We need a bracket that joins a drone's landing leg to its arm, 160 a year. Datum: a point on the arm's axis, x outward along the arm, z square to it, up.

- The arm is a 25 mm tube. A separate cap closes over it from above, ending 0.5 mm above the axis. M3 × 20 screws hold it at x = −10 and 22, y = ±16.5, their heads seated at z = 8.
- A 5 × 35 mm dowel crosses the arm upright at x = −10, centred on the axis.
- The leg is a 16 mm tube. Its axis passes through the datum and leans 25° outward from −z. The tube starts 22 mm down and has a 3.2 mm hole along y at 55 mm.
- The foot, 478 mm down the leg, takes 250 N at 30° to the leg.

A fairing ends at x = −17. It works outdoors.

Bending rules this part. Just below the tube's upper end, 30 mm down the leg, the moment is 250 × sin 30° × 448 mm = 56 N m. With 28 mm outside and a 16.3 mm bore, PA12 sees about 29 MPa there.

The socket therefore tapers, from about 30 mm where it leaves the clamp to 22 mm at its mouth, where the tube itself carries the bending. It holds the tube over 42 mm with 0.15 mm a side for adhesive. The safety bolt runs along y, square to the plane of bending, so its holes lie on the neutral axis. Flats seat its head and nut.

The clamp half is 42 mm long and 42 mm wide. Its nuts drop into hexagonal pockets with 6.5 mm of nylon above them. The dowel's blind hole stops the leg swinging round the arm without relying on grip.

Powder printing makes the slanted socket and the pockets in one piece, without supports.

CAD program (CadQuery, mm):

```python
"""Leg bracket."""

import math

import cadquery as cq

DIHEDRAL = 5
ARM_D = 25
LEG_SPLAY = 30
LEG_D = 16
LEG_START = 22
LEG_SOCKET_D, LEG_SOCKET_BORE, LEG_SOCKET_END, LEG_BOLT_AT = 22, LEG_D + 0.3, 64, 55  # the leg is bonded in its socket, and bolted
BRACKET_X, BRACKET_W, BRACKET_H, BRACKET_SCREWS = (-15, 27), 42, 20, (-10, 22)
CLAMP_SCREW_Y, CLAMP_GAP = 16.5, 1
KEY_X = -10
KEY_L = 35
KEY_SOCKET = 5.3
M3_CLEAR = 3.4
LEG_TILT = DIHEDRAL - LEG_SPLAY

BRACKET_HOLES = [(x, y) for x in BRACKET_SCREWS for y in (-CLAMP_SCREW_Y, CLAMP_SCREW_Y)]
CAP_SCREW_SEAT, NUT_SEAT, NUT_POCKET = 8, 7, 5.9
LEG_FLAT = LEG_SOCKET_D / 2 - 0.75


def tilt_leg(body):
    """Turns a body from the leg's own frame, in which the leg runs down -z, into place."""
    return body.rotate((0, 0, 0), (0, 1, 0), LEG_TILT)


def clamp_half(x0, x1, holes, lower):
    """Half of a square block round the arm tube: the lower one takes the nuts, the upper one the screws' heads."""
    half = (
        cq.Workplane("XY", origin=((x0 + x1) / 2, 0, CLAMP_GAP / 2))
        .box(x1 - x0, BRACKET_W, BRACKET_H - CLAMP_GAP / 2, centered=(True, True, False))
        .edges("|X").edges(">Z").fillet(1.5)
        .cut(cq.Workplane("YZ").circle(ARM_D / 2).extrude(50, both=True))
        .cut(cq.Workplane("XY").pushPoints(holes).circle(M3_CLEAR / 2).extrude(2 * BRACKET_H))
    )
    seats = cq.Workplane("XY").workplane(offset=NUT_SEAT if lower else CAP_SCREW_SEAT).pushPoints(holes)
    if lower:
        seats = seats.polygon(6, NUT_POCKET / math.cos(math.radians(30)))
    else:
        seats = seats.circle(3.1)
    half = half.cut(seats.extrude(BRACKET_H))
    return half.rotate((0, 0, 0), (1, 0, 0), 180) if lower else half


socket = cq.Workplane(obj=cq.Solid.makeLoft([
    cq.Wire.makeCircle(d / 2, cq.Vector(0, 0, -depth), cq.Vector(0, 0, 1))
    for depth, d in ((14, LEG_SOCKET_D + 10), (30, LEG_SOCKET_D + 6), (46, LEG_SOCKET_D + 1), (LEG_SOCKET_END, LEG_SOCKET_D))
]))
below = cq.Workplane("XY").workplane(offset=2 - BRACKET_H).rect(200, 200).extrude(-100)

bore = cq.Workplane("XY").workplane(offset=-LEG_START).circle(LEG_SOCKET_BORE / 2).extrude(-60)
# chamfer at the mouth of the bore
lead_in = cq.Workplane(obj=cq.Solid.makeCone(
    LEG_SOCKET_BORE / 2 + 1, LEG_SOCKET_BORE / 2 - 1, 2, pnt=cq.Vector(0, 0, -LEG_SOCKET_END)
))
# square to the plane in which the leg bends, so that its holes lie on the tube's neutral axis
leg_bolt = cq.Workplane("XZ", origin=(0, 0, -LEG_BOLT_AT)).circle(M3_CLEAR / 2).extrude(20, both=True)
# flats for head and nut
flat = cq.Workplane("XZ", origin=(0, -LEG_FLAT, -LEG_BOLT_AT)).circle(4).extrude(5)

bracket = (
    tilt_leg(socket)
    .intersect(below)
    .union(clamp_half(*BRACKET_X, BRACKET_HOLES, True))
    .cut(tilt_leg(bore))
    .cut(tilt_leg(lead_in))
    .cut(cq.Workplane("XY", origin=(KEY_X, 0, 0)).circle(KEY_SOCKET / 2).extrude(KEY_L / 2, both=True))
    .cut(tilt_leg(leg_bolt))
    .cut(tilt_leg(flat))
    .cut(tilt_leg(flat.mirror("XZ")))
)

result = bracket
```
